- Rear wall of an insulating box round a plate heat exchanger that runs as cold as -88 °C, in a cabinet at up to about 40 °C.
- Datum: the box's lower left corner, seen from the exchanger. The wall stands on a flat ledge and reaches up to the lid, 459 mm higher. It covers the rear edges of both side walls, whose outer faces are 157 mm apart.
- Four round pipe stubs of 16.7 mm pass through, 42.5 and 114.5 mm from the left edge, at heights of 160 and 403 mm. They end 34 mm behind the exchanger, where the pipes' own insulation begins.
- The pipes are already brazed on and leak tested when the wall is fitted. It slides in sideways, left edge first.
- Moist air must not reach the exchanger. The machine cools with 850 W at -60 °C; this wall should cost little of it.
- 150 a year.

The wall has to go round four pipes that are already in place, so it must open and close again. Flexible closed-cell foam does that, and its closed cells keep moisture out. It is cut flat from 19 mm sheet, with no mould.

At each height one slit runs from the far hole through the near one to the left edge. The wall slides in from the side, both pipes pass along the same slit, and it is then cemented shut. The slit is only 0.3 mm wide, so the glue has little to fill.

The holes are 16.5 mm, 0.2 mm under the stubs, and the foam closes round them. The outer face is level with the stubs' ends, where the pipe insulation continues without a bare ring. That leaves 15 mm between the wall and the exchanger.

With foam of about 0.035 W/m K, the heat leak is 0.035 x 0.072 m² x 128 K / 0.019 m = 17 W, some 2% of the cooling at -60 °C.

The part in build123d (millimetres):

```python
"""Cold box rear. x runs from the wall's left edge and z inward from its outer face; y = 0 lies 297 below its lower edge."""

from build123d import *

UP = (0, 0, 1)
CUT = Mode.SUBTRACT
FOAM_T = 19
COLD_Y = (0, 157)
COLD_TOP = 756
COLD_MID = sum(COLD_Y) / 2
COIL_BOX_TOP = 278
COLD_Z = (COIL_BOX_TOP + FOAM_T, COLD_TOP)
EVAP_Y = (COLD_MID - 36, COLD_MID + 36)
EVAP_Z = (457, 700)
SLIT = 0.3


def block(xs, ys, zs, mode=Mode.ADD, r=0, about=Axis.Z):
    """A box between limits, with the edges along one axis rounded."""
    box = Solid.make_box(xs[1] - xs[0], ys[1] - ys[0], zs[1] - zs[0], Plane((xs[0], ys[0], zs[0])))
    add(box.fillet(r, box.edges().filter_by(about)) if r else box, mode=mode)


def rods(starts, way, d, length, mode=Mode.ADD):
    add([Solid.make_cylinder(d / 2, length, Plane(Vector(start), z_dir=way)) for start in starts], mode=mode)


def drill(starts, way, d, depth):
    rods(starts, way, d, depth, CUT)


def foam_wall(across, heights, *holes, slit_to=None):
    """x runs across the wall; each entry of holes is a diameter and its places. Slits from the holes to one edge let it go round brazed lines, and are cemented shut."""
    with BuildPart() as wall:
        block(across, heights, (0, FOAM_T))
        for d, places in holes:
            drill(places, UP, d, FOAM_T)
            for x, z in places * (slit_to is not None):
                block(sorted((x, slit_to)), (z - SLIT / 2, z + SLIT / 2), (0, FOAM_T), CUT)
    return wall.part


result = foam_wall(COLD_Y, COLD_Z, (16.5, [(y, z) for y in EVAP_Y for z in EVAP_Z]), slit_to=COLD_Y[0])
```
